A connector on a servo motor's encoder cover must be sealed against oil mist and water jets, at 3,000 motors a year. Its flat 38 mm square flange is screwed down metal to metal over a round recess in the cover, 35 mm across and 1.5 ±0.05 mm deep, with a 28 mm hole in its middle for the connector's 27 mm barrel. The four screws stand outside the recess. The seal lies in this recess and must neither hold the flange off the metal nor close in on the hole.

The flange and recess set the squeezed height at 1.5 mm, so the seal is a flat ring cut from 2 mm nitrile sheet, which resists oil. Nominal squeeze is 0.5 mm, a quarter of the thickness. With sheet at 1.8 mm and the recess at 1.55 mm, 0.25 mm remains.

Rubber changes shape but not volume, so it needs somewhere to go. The ring is 28 mm inside and 33 mm outside, 2.5 mm wide, and leaves 1 mm free to the recess's wall. Its volume is about 480 mm³ and the recess offers about 520 mm³, so the flange can reach the metal. The metal grips the ring's faces, so it spreads both ways: its 2.5 mm of width become 3.3 mm, and the inner edge bulges about 0.4 mm into the hole on average. At mid-height it bulges more and may touch the barrel, 0.5 mm away. The barrel is through the hole before the rubber is squeezed, so it still goes in, but the seal closes in on the hole, which it must not: as drawn, the ring misses this need. Even the thickest sheet, 2.2 mm, makes a ring of about 527 mm³, and a recess only 1.45 mm deep has about 565 mm³ between its wall and the barrel, so the flange still closes. To keep the hole clear, the ring must be cut 31 mm inside and 34.5 mm outside: the recess's wall then centres it, with its inner edge 1.5 mm back from the hole. At worst, 2.2 mm sheet squeezed to 1.45 mm, its 1.75 mm of width grow by 0.9 mm. Were all of that to go inward, and half as much again at mid-height, it would reach 1.4 mm and still stop short of the hole. A soft grade, 50 Shore A, lets four small screws close it. A plain ring is cut in one stroke of a steel-rule die.

CAD program (CadQuery, mm):

```python
"""Signal gasket."""

import cadquery as cq

LEAD = 0.5  # gap between the connector's barrel and its hole
GASKET_T = 2
GASKET_W = 2.5
GASKET_ROOM = 1
SIGNAL_SHELL = (38, 29.4, 31.8, 27)


def shell_seat(shell):
    """Radii of a receptacle's hole, of its ring gasket, and of the recess that this lies in"""
    hole = shell[3] / 2 + LEAD
    return hole, hole + GASKET_W, hole + GASKET_W + GASKET_ROOM


def tube(outside, bore, length):
    return cq.Workplane("XY").circle(outside / 2).circle(bore / 2).extrude(length)


shell = SIGNAL_SHELL

bore, outside, _ = shell_seat(shell)

result = tube(2 * outside, 2 * bore, GASKET_T)
```
